In our 120 g balance a lever passes the load to a coil at 6:1. Measure from its pivot line: y toward the coil, z up.

Two pivot flexures, 6.5 mm wide, hinge at x ±20; their lower screws are at z -4.6. The coupling flexure hinges at y -6, z 0, hangs downward and has its screw at z 4.6. It pulls with up to 4.2 N. Each flexure must be free for 1.5 mm either side of its hinge. The yoke above fills y 0 to 14 from z 1.5 up.

The coil hangs at y 36 from z -7.5, on an M2.5 screw. Its magnet case lets the lever through between z -8.2 and -0.8, 9 mm wide, and stops it there, as far as y 56.5. A light source and its sensor, 3.6 mm apart, need a 1 mm aperture at y 62, z -4.5. Two 2 mm pins at x ±14.5, y 2.75 must catch the lever after 0.2 mm. An M3 stud for a tilt weight stands at y 10.5. Yearly need: 3,000.

The three flexure seats set the 6 mm arm: 0.05 mm on it is almost 1% of the ratio. So the lever is milled from aluminium bar, with all three seats cut in one lap. Steel would be pulled by the magnet.

The beam is 6 x 6 mm, which leaves 0.7 mm above and below in the magnet case. A crossbar 47 mm wide carries the pivots, and its top edge ends 1.5 mm under their hinges. Holes of 2.4 mm in it give the stop pins their 0.2 mm of air.

At the short end a nose rises in front of the yoke, 0.8 mm clear, to hold the coupling's upper end. Below that seat it steps back 1 mm, so the coupling hangs free. The tail thins to a vane of 1.2 mm, with 1.2 mm of air on either side.

The weakest section is at the stud's hole. On the stop it sees 4.2 x 6 x 46 / 56.5 = 20.5 N mm, or 20.5 / 18 = 1.1 MPa.

The part in CadQuery (millimetres):

```python
"""Lever. The pivot line, the brief's zero, lies here at y = 17, z = 48.5."""

import cadquery as cq

SIDES = (-1, 1)
FLEX_W = 6.5
FLEX_HOLE = 4.6
FLEX_FREE = 1.5
LINK_Y, PIVOT_Y, COIL_Y = 11, 17, 53  # lever ratio 36 : 6
PIVOT_X = 20
PIVOT_Z = 48.5
SENSOR_Y = 79
GUARD = 0.2  # air between the stop pins and their holes in the lever
LEVER_STOPS = [(s * 14.5, 19.75) for s in SIDES]
DOWEL_D = 2
WEIGHT_Y = 27.5
LEVER_W = 6
LEVER_Z = (41, PIVOT_Z - FLEX_FREE)


def mirrored(half):
    return half + [(-x, y) for x, y in reversed(half)]


SENSOR_Z = sum(LEVER_Z) / 2
BAR_X, BAR_Y, NOSE_BACK, NOSE_TOP, VANE_X, VANE_Y = PIVOT_X + 3.5, PIVOT_Y + 5.5, PIVOT_Y - 0.8, PIVOT_Z + FLEX_HOLE + FLEX_W / 2, 0.6, (74, 82)
LEVER_OUTLINE = mirrored([(LEVER_W / 2, LINK_Y), (LEVER_W / 2, PIVOT_Y), (BAR_X, PIVOT_Y), (BAR_X, BAR_Y), (LEVER_W / 2, BAR_Y),
                          (LEVER_W / 2, VANE_Y[0] - 0.5), (VANE_X, VANE_Y[0] + 2), (VANE_X, VANE_Y[1])])
NOSE_RELIEF = 1  # below its seat the coupling hangs free

# inner corners where the bar and the vane meet the arm
bar_corners = cq.selectors.BoxSelector((-LEVER_W, PIVOT_Y - 1, 0), (LEVER_W, BAR_Y + 1, 100))
vane_corners = cq.selectors.BoxSelector((-LEVER_W, VANE_Y[0] + 1, 0), (LEVER_W, VANE_Y[0] + 3, 100))

lever = (
    cq.Workplane("XY", origin=(0, 0, LEVER_Z[0]))
    .polyline(LEVER_OUTLINE)
    .close()
    .extrude(NOSE_TOP - LEVER_Z[0])
    .edges("|Z")
    .edges(bar_corners + vane_corners)
    .fillet(3.5)
)

# only the nose stands above the arm
lever = lever.cut(
    cq.Workplane("XY", origin=(0, NOSE_BACK + 50, LEVER_Z[1])).rect(60, 100).extrude(20)
)
lever = lever.cut(
    cq.Workplane("XY", origin=(0, LINK_Y, PIVOT_Z + FLEX_FREE))
    .rect(2 * LEVER_W, 2 * NOSE_RELIEF)
    .extrude(-20)
)

# flexure holes in the bar and the nose
pivot_holes = (
    cq.Workplane("XZ", origin=(0, PIVOT_Y, PIVOT_Z - FLEX_HOLE))
    .pushPoints([(s * PIVOT_X, 0) for s in SIDES])
    .circle(2.5 / 2)
    .extrude(-(BAR_Y - PIVOT_Y))
)
link_hole = (
    cq.Workplane("XZ", origin=(0, LINK_Y, PIVOT_Z + FLEX_HOLE))
    .circle(2.5 / 2)
    .extrude(-(NOSE_BACK - LINK_Y))
)
lever = lever.cut(pivot_holes).cut(link_hole)

# upright holes for coil, weight and stop pins
for points, d in [([(0, COIL_Y)], 2.5), ([(0, WEIGHT_Y)], 3), (LEVER_STOPS, DOWEL_D + 2 * GUARD)]:
    lever = lever.cut(
        cq.Workplane("XY", origin=(0, 0, LEVER_Z[0]))
        .pushPoints(points)
        .circle(d / 2)
        .extrude(LEVER_Z[1] - LEVER_Z[0])
    )

# the light gate in the vane
aperture = cq.Workplane("YZ", origin=(-VANE_X, SENSOR_Y, SENSOR_Z)).circle(1 / 2).extrude(2 * VANE_X)
lever = lever.cut(aperture)

result = lever
```
